A lithium pouch cell has to ride on the back of a circuit board in a palm-sized robot, safe from sharp edges and with room to swell by a tenth of its thickness.

Datum is the board's back face, x across and y up from the display's axis. The cell is 32 x 20 x 8.5 mm with rounded long edges, weighs 9.4 g, and is centred at y 0.5. Its leads leave upward near the −x end. Under it lies a radio module, 18 x 19.2 mm and 3.2 high, centred at y 2.65, covered by 0.2 mm of film; it gets warm. A row of sockets begins at y 14.4.

Two hollow spigots, 3.2 mm across and 0.6 high, stand at x ±20, y −0.5, and take 1.7 x 6 screws that must bite at least 4 mm. A 0.5 mm foam pad holds the cell. We make 30,000 a year.

I turn the tray into a cup that opens toward the board, so board and cup together shut the cell in. The cell hangs on its pad from the closed end, 13.3 mm from the board. That leaves 13.3 − 0.5 − 8.5 − 3.4 = 0.9 mm over the film for swelling, and there is 0.5 mm at the edges.

It is injection moulded in ABS with 1.1 mm walls, drafted toward the open side so the core pulls straight out. The two long inner corners at the closed end have a 2.5 mm radius to follow the pouch.

Both long sides have windows 30.6 mm wide and 3.6 mm high, which clear the module and let its heat out. One is deepened to 9.6 mm at the −x end for the leads.

Two lugs, 2 mm thick, drop over the spigots and share the board's screws. The screws then bite 6 − 2 + 0.6 = 4.6 mm.

The lugs' bores are too tight as drawn. At 3.3 mm over 3.2 they have 0.05 mm a side, so the 40 mm pitch of bores and spigots may differ by only 0.1 mm; two mouldings held to ±0.1 mm can differ by 0.2, and some trays will bind. The bores must be opened to 3.4 mm, which allows 0.2 mm and leaves (5.2 − 3.4) / 2 = 0.9 mm of lug on either side.

CAD program (CadQuery, mm):

```python
"""Cell tray. z = 0 is the back of the main board. The end walls stand on it."""

import math

import cadquery as cq

DRAFT = 1
PLAY = 0.1  # on the diameter of a spigot's bore, and twice this over the spigot's end
CLEAR_D = 2
SPIGOT_D = 3.2
SPIGOT_H = 0.6
MAIN_SCREWS = [(-20, -0.5), (20, -0.5)]
MODULE_H = 3.2
CELL_L = 32
CELL_W = 20
CELL_T = 8.5
CELL_Y = 0.5
CELL_PLAY = 0.5
CELL_SWELL = 0.9
PAD_T = 0.5
GUARD_T = 0.2
CELL_Z = MODULE_H + GUARD_T + CELL_SWELL
TRAY_T, TRAY_CORNER, TRAY_DRAFT, TRAY_WINDOW, LEAD_NOTCH = 1.1, 2.5, 0.5, (30.6, 3.6), (3.6, 9.6)
TRAY_DEPTH = CELL_Z + CELL_T + PAD_T
LUG_W, LUG_T = 5.2, 2


def tray_form(wall):
    """The cell's bay, grown by a wall."""
    height = TRAY_DEPTH + wall
    margin = CELL_PLAY + wall + height * math.tan(math.radians(TRAY_DRAFT))  # at the open end
    return (
        cq.Workplane("XY", origin=(0, CELL_Y, 0))
        .rect(CELL_L + 2 * margin, CELL_W + 2 * margin)
        .extrude(height, taper=TRAY_DRAFT)
        .faces(">Z")
        .edges("|X")
        .fillet(TRAY_CORNER + wall)
    )


def tray_windows():
    window_l, window_h = TRAY_WINDOW
    # the long sides clear the module and let its heat out
    windows = cq.Workplane("XY").rect(window_l, 2 * CELL_W).extrude(window_h, taper=DRAFT)
    # notch for the cell's leads
    notch = (
        cq.Workplane("XY", origin=((LEAD_NOTCH[0] - window_l) / 2, CELL_Y + CELL_W / 2, 0))
        .rect(LEAD_NOTCH[0], 4 * TRAY_T)
        .extrude(LEAD_NOTCH[1], taper=DRAFT)
    )
    return windows.union(notch)


lugs = (
    cq.Workplane("XY", origin=(0, MAIN_SCREWS[0][1], 0))
    .slot2D(2 * MAIN_SCREWS[1][0] + LUG_W, LUG_W)
    .extrude(LUG_T)
)
screws = cq.Workplane("XY").pushPoints(MAIN_SCREWS)
seats = screws.circle((SPIGOT_D + PLAY) / 2).extrude(SPIGOT_H + 2 * PLAY)
holes = screws.circle(CLEAR_D / 2).extrude(LUG_T)

result = (
    tray_form(TRAY_T)
    .union(lugs)
    .cut(tray_form(0))
    .cut(tray_windows())
    .cut(seats)
    .cut(holes)
)
```
